- Two upright drive motors pass through one opening in the floor of a robot's electronics bay. This part keeps spray from the wheels out while they move.
- Datum: the point midway between the motors on the floor's top; x across, y rearward.
- Opening: x ±83, y −42 to 57 mm.
- Motors: centres at x ±49, y 0. Each is 60 mm square with an 11 mm square notch out of each corner.
- Motion at floor level: up to 23 mm rearward and 9 mm forward, each motor by itself, with some tilt and lift.
- Room on the floor: x ±97, y −50 to 65 mm.
- Water and dirt from below, −20 to 60 °C assumed.
- 200 a year.

The cover has to follow two motors that move separately, so it must bend. I cut it from 0.5 mm polyamide fabric coated with chloroprene rubber, which stands up to weather, takes adhesive well and is soft enough not to load the suspension. At this volume a plotter's knife needs no die.

The sheet is 192 mm wide and runs from y −49.5 to 65. It laps the floor by 13 mm at the sides, 7.5 in front and 8 behind, enough for a bead of adhesive.

Each motor passes through a loose gaiter that is tied to it. Flat lips would bend aside as a motor comes but couldn't follow it as it leaves, and would open a gap as wide as the motor, up to 23 mm in front and 9 mm behind. The gaiters hang from the opening's edge and from a strip 30 mm wide between the motors. Each is bonded up from tapered panels, whose laps aren't drawn, and turns up inside into a cuff 45 mm under the floor's top. The fabric bends over the opening's edge, so I ask the floor's designer to round that by 0.5 mm.

A cable tie 4.8 mm wide clamps each cuff 30 mm under the floor's top, as plugs fill the motor's rear face above. It is laid round the cuff beforehand, and pulled tight from above, behind the motor. Foam 12 mm square in the notches lets it press all round. The motor's fixing screws go in down these notches, so the foam is squeezed in after them, before the flap is lowered over the motors. Fabric tied over foam stops spray, but is no watertight seal.

This leaves 60 mm of fabric free between floor and tie. The longest reach is behind a motor that has moved 9 mm forward and sunk by 6: 36 mm across and 39 down, or 53 mm. At the full 26 mm of lift the tie's upper edge is still 1.6 mm under the floor's top.

The model, in FreeCAD:

```python
"""Motor flap."""

import FreeCAD as App
import Part
from FreeCAD import Vector

BATTERY = (160, 450, 122)
BATTERY_Y = 290
BOX_X = 82
MOTOR_WELL = (-42, 57)
FLAP_T = 0.5
GAITER_FOOT, FOLD_Z, CUFF_H = 33, -45, 20  # half width at the lower fold, the fold's height, and the cuff that turns up inside it
ARM_X = 138
GEARBOX_W = 62
GEARBOX_L = 120
MOTOR_FACE = 60
SIDES = (1, -1)


def outline(x, half, front, back, z, radius):
    """A rectangular wire with round corners, half to each side of x and from front to back in y."""
    centres = [
        (x + half - radius, back - radius),
        (x - half + radius, back - radius),
        (x - half + radius, front + radius),
        (x + half - radius, front + radius),
    ]
    arcs = [Part.makeCircle(radius, Vector(u, v, z), Vector(0, 0, 1), 90 * i, 90 * i + 90) for i, (u, v) in enumerate(centres)]
    edges = []
    for arc, following in zip(arcs, arcs[1:] + arcs[:1]):
        edges += [arc, Part.makeLine(arc.valueAt(arc.LastParameter), following.valueAt(following.FirstParameter))]
    return Part.Wire(edges)


BATTERY_ENDS = (BATTERY_Y - BATTERY[1] / 2, BATTERY_Y + BATTERY[1] / 2)
MOTORS = [(s * (ARM_X + GEARBOX_W / 2 - GEARBOX_L), 0) for s in SIDES]


def gaiter_rims(x, wall):
    """The upper and lower outlines of the gaiter round the motor at x, or with a wall those of its hollow."""
    rims = ((BOX_X + 1 - MOTORS[0][0], MOTOR_WELL, FLAP_T), (GAITER_FOOT, (-GAITER_FOOT, GAITER_FOOT), FOLD_Z + wall))
    return [outline(x, half - wall, front + wall, back - wall, z, 3 - wall) for half, (front, back), z in rims]


def make_motor_flap():  # a coating on polyamide fabric
    """It shuts the floor round both motors. A loose gaiter hangs round each, and follows it by a cuff that is tied to the motor 30 under the floor."""
    flap = Part.Face(outline(0, BOX_X + 14, MOTOR_WELL[0] - 7.5, BATTERY_ENDS[0], 0, 3)).extrude(Vector(0, 0, FLAP_T))
    for x, _ in MOTORS:
        gaiter, hollow = [Part.makeLoft(gaiter_rims(x, wall), True, True) for wall in (0, FLAP_T)]
        flap = flap.fuse(gaiter).cut(hollow)
        cuff, opening = [
            Part.Face(outline(x, size / 2, -size / 2, size / 2, FOLD_Z, radius)).extrude(Vector(0, 0, CUFF_H))
            for size, radius in ((MOTOR_FACE + 2 * FLAP_T, 3), (MOTOR_FACE, 3 - FLAP_T))
        ]  # the cuff
        flap = flap.fuse(cuff).cut(opening)
    return flap.removeSplitter()


result = make_motor_flap()
Part.show(result)
```
